We need the middle housing of a small servo motor, 20,000 a year. It holds the stator, carries its heat out and joins the two ends. Datum: front joint face, shaft axis, seen from the rear with Y up.

- Joint faces 33 mm apart; outline flush with 60 mm square neighbours.
- M5 mounting screws with 9.2 mm washers pass outside at (±24.75, ±24.75).
- Steel stator, 55 mm across, from 8 to 30 mm; 2.23 N m, held even 80 K warmer.
- Front flange spigot 53.49 x 2 mm. The rear ring's 2 mm spigot is turned to suit your bore.
- Four M3 tie screws pass at (-16, 26.3) and every 90°.
- A 2 x 12 mm dowel at radius 27.9, 240°, clocks stator and rear ring, standing 3 mm out behind.
- M2 plug screws enter the top at x = ±8.3, 31 mm back. Potting resin, poured in behind the stator, seals their holes inside.
- An M2.5 earth screw enters the rear face at radius 30, 60.5°.

The section is the same over all 33 mm, so I extrude it in 6063-T6, saw it and bore it. Aluminium also spreads the stator's heat.

Corner channels of 5.5 mm radius, centred on the mounting screws, clear the washers by 0.9 mm. They leave 2.0 mm of wall to the bore.

The bore is 54.92 mm, 0.08 under the stator. Aluminium outgrows steel by about 0.05 mm over 80 K, so 0.03 mm of grip remains. On a rigid stator the cold hoop stress would average 0.08 / 55 x 69 GPa = 100 MPa. The frame stretches like a wall of about 3.6 mm all round, so the 2.0 mm walls at the channels would see 100 x 3.6 / 2.0 = 180 MPa. But the stator's 3.5 mm steel yoke gives too, and takes about a quarter of the 0.08 mm. That leaves about 130 MPa, under the 170 MPa at which 6063-T6 may yield. The first 8 mm are 53.5 mm across: that step stops the stator and takes the flange's spigot.

The dowel's hole breaks into the bore, so it is reamed before boring, while the wall is whole. It goes 9 mm deep. Tie holes are 3.4 mm. The M2 threads run through the wall, with 3.6 mm of thread under the countersunk mouth. The earth hole is blind, with 5.5 mm of thread.

The part in OpenSCAD (millimetres):

```openscad
// Frame. Z = 0 is the front joint face; STACK_Z and PLUG_SCREW_Z count from the flange's mounting face, FRAME_Z in front of it.

$fn = 96;
eps = 0.01;

PITCH = [[2, 0.4], [2.5, 0.45], [3, 0.5], [4, 0.7], [5, 0.8]];
DRILL_POINT = 118;
SIZE = 60;
CHANNEL_R = 5.5;  // the corner channels clear the mounting screws
FLAT = 19.25;  // half the width of a side
EDGE_R = 0.8;
SCREW_X = 16;  // tie screws: the first at -X on the top side, then every 90 degrees
SCREW_Y = 26.3;
TIE_HOLE = 3.4;
FLANGE_L = 9.5;
FRAME_L = 33;
FRAME_Z = FLANGE_L;
LEAD_IN = 0.4;
STATOR_D = 55;
FRAME_BORE = STATOR_D - 0.08;  // shrunk on; 0.03 of the grip is left when the motor is 80 K warmer
FRAME_STEP_D = 53.5;  // takes the flange's spigot and stops the stator
PLUG_SCREW_X = 8.3;  // M2 for the power plug
PLUG_SCREW_Z = 40.5;
PLUG_SCREW_MOUTH = 2.4;
PLUG_THREAD = 4.4;  // through the wall, 3.6 of thread; the potting seals the inner end
EARTH_R = 30;
EARTH_ANGLE = 60.5;
EARTH_THREAD = 5.5;
DOWEL_D = 2;
DOWEL_DEPTH = 9;
DOWEL_R = 27.9;  // behind the middle of a tooth
DOWEL_ANGLE = 240;
STACK_Z = 17.5;

function polar(radius, angle) = [radius * cos(angle), radius * sin(angle)];

EARTH_AT = polar(EARTH_R, EARTH_ANGLE);
DOWEL_AT = polar(DOWEL_R, DOWEL_ANGLE);

module fourfold(x, y) {
    for (angle = [0:90:270])
        rotate(angle) translate([x, y]) children();
}

// The body's outline: a square with four corner channels.
module section(edge_r = EDGE_R) {
    offset(r = edge_r) offset(delta = -edge_r)
        difference() {
            square(SIZE, center = true);
            fourfold(FLAT + SIZE / 4, FLAT + SIZE / 4)
                offset(r = CHANNEL_R)
                    square(SIZE / 2 - 2 * CHANNEL_R, center = true);
        }
}

function drill_depth(d, thread) = thread + 1.6 * lookup(d, PITCH);

// A blind tapped hole that runs down from z = 0: the thread, and the core hole under it.
module tapped(d, thread) {
    core = (d - lookup(d, PITCH)) / 2;
    depth = drill_depth(d, thread);
    rotate_extrude()
        polygon([[0, eps], [d / 2, eps], [d / 2, -thread], [core, -thread], [core, -depth], [0, -depth]]);
}

// The frame's bore, from the rear face to the front.
module frame_bore() {
    big = FRAME_BORE / 2;
    small = FRAME_STEP_D / 2;
    step = STACK_Z - FRAME_Z;
    rotate_extrude($fn = 288)
        polygon([
            [0, FRAME_L + eps],
            [big + LEAD_IN, FRAME_L + eps],
            [big + LEAD_IN, FRAME_L],
            [big, FRAME_L - LEAD_IN],
            [big, step],
            [small, step],
            [small, LEAD_IN],
            [small + LEAD_IN, 0],
            [small + LEAD_IN, -eps],
            [0, -eps]
        ]);
}

module plug_screw_hole() {
    mouth = PLUG_SCREW_MOUTH / 2;
    translate([0, 0, -PLUG_THREAD])
        cylinder(d = 2, h = PLUG_THREAD + eps);  // M2
    translate([0, 0, -mouth])
        cylinder(r1 = 0, r2 = mouth + eps, h = mouth + eps);
}

module dowel_hole() {
    pin = DOWEL_D / 2;
    rotate_extrude()
        polygon([[0, eps], [pin, eps], [pin, -DOWEL_DEPTH], [0, -DOWEL_DEPTH - pin / tan(DRILL_POINT / 2)]]);
}

module frame() {
    difference() {
        linear_extrude(FRAME_L) section();
        frame_bore();
        fourfold(-SCREW_X, SCREW_Y)
            translate([0, 0, -eps])
                cylinder(d = TIE_HOLE, h = FRAME_L + 2 * eps);
        for (side = [-1, 1])
            translate([side * PLUG_SCREW_X, SIZE / 2, PLUG_SCREW_Z - FRAME_Z])
                rotate([-90, 0, 0])
                    plug_screw_hole();
        translate([EARTH_AT[0], EARTH_AT[1], FRAME_L])
            tapped(2.5, EARTH_THREAD);
        translate([DOWEL_AT[0], DOWEL_AT[1], FRAME_L])
            dowel_hole();
    }
}

frame();
```
